Sharp wire ends under a circuit board could pierce the soft lithium pouch below it in a fall, so this part guards the pouch's top face. That face is 17 mm across and 22 long; its centre is the datum. The board's underside lies 1.55 mm above. Wire ends come through 7.2 mm to either side of the centre and in a row 10.5 mm toward one end, and lamp legs stick out 0.5 mm near the middle. A foam pad has to stick on top and needs most of the height. Each toy has one, which makes 500,000 a year.

The guard has to be tough, insulating and very thin. Polyester film does this at 0.25 mm, leaving 1.3 mm for the foam. Die cutting from self-adhesive film gives a part that is simply stuck on.

It is 16 mm wide and 22 long. The length covers the whole face, because the end row of wires is centred only 0.5 mm inside the edge. The width reaches 0.8 mm past the centres of the wire ends at the sides and stops 0.5 mm short of the pouch's edges. The corners have a 1.5 mm radius, so they do not peel.

CAD program (FreeCAD, mm):

```python
"""Cell shield."""

import FreeCAD as App
import Part
from FreeCAD import Vector

PAD_CORNER_R = 1.5
SHIELD_L, SHIELD_W, SHIELD_T = 22.0, 16.0, 0.25  # keeps the wire ends off the whole pouch
length = SHIELD_W
width = SHIELD_L
thickness = SHIELD_T

sheet = Part.makeBox(length, width, thickness, Vector(-length / 2, -width / 2, 0))
corners = [e for e in sheet.Edges if e.BoundBox.ZLength > thickness / 2]
sheet = sheet.makeFillet(PAD_CORNER_R, corners)

result = sheet
Part.show(result)
```
